Heat from a bridge rectifier and two MOSFETs must pass into an earthed aluminium heat sink, while the MOSFETs' metal backs, which peak at about 850 V, stay insulated from it. Measured from the bridge's M3 screw, the bridge is 22 mm wide and has an insulated case; the MOSFETs are centred 22 and 40 mm to one side, are 15.9 mm wide, reach 6.2 mm above and 14.7 mm below the screw's height, and are each pressed on by a clip with about 25 N, with live legs running down 2.7 mm off their backs. The sink's flat face ends 52.5 mm to the MOSFETs' side, 16 mm to the other (only from 8.4 mm above the screw upwards) and 16.55 mm below, and 1,000 sets are built a year.

The clips press lightly: 25 N on a 15.9 x 20.9 mm body is 0.075 MPa. A hard insulator would leave air gaps at that pressure, so I choose a soft filled silicone sheet, 0.5 mm thick, cut on a steel-rule die.

One piece, 66 x 27 mm, serves all three devices. Its only hole, 3.4 mm, is for the bridge's screw, where the insulated case makes it harmless. Under the MOSFETs the sheet is unbroken.

The edges stand past the bodies to lengthen the path to the sink: 3 mm beside the bridge, 4 mm beyond the far MOSFET and 3.8 mm above. Below, the pad runs 17 mm down, just past the end of the sink's flat face, so no bare aluminium on that face looks at the live legs.

CAD program (build123d, mm):

```python
"""Thermal pad. Its origin is the bridge's screw; it is unbroken under the MOSFETs."""

from build123d import *

M3_CLEAR = 3.4
PAD_T = 0.5
BRIDGE_Y = 102
PAD_Y = (88, 154)
PAD_UP = 10
PAD_DOWN = 17


def box_between(x0, x1, y0, y1):
    with BuildSketch(mode=Mode.PRIVATE) as box:
        with Locations(((x0 + x1) / 2, (y0 + y1) / 2)):
            Rectangle(abs(x1 - x0), abs(y1 - y0))
    return box.sketch


with BuildPart() as pad:
    with BuildSketch() as outline:
        add(box_between(*[BRIDGE_Y - y for y in PAD_Y], -PAD_DOWN, PAD_UP))
        fillet(outline.vertices(), 1)
        Circle(M3_CLEAR / 2, mode=Mode.SUBTRACT)
    extrude(amount=PAD_T)

result = pad.part
```
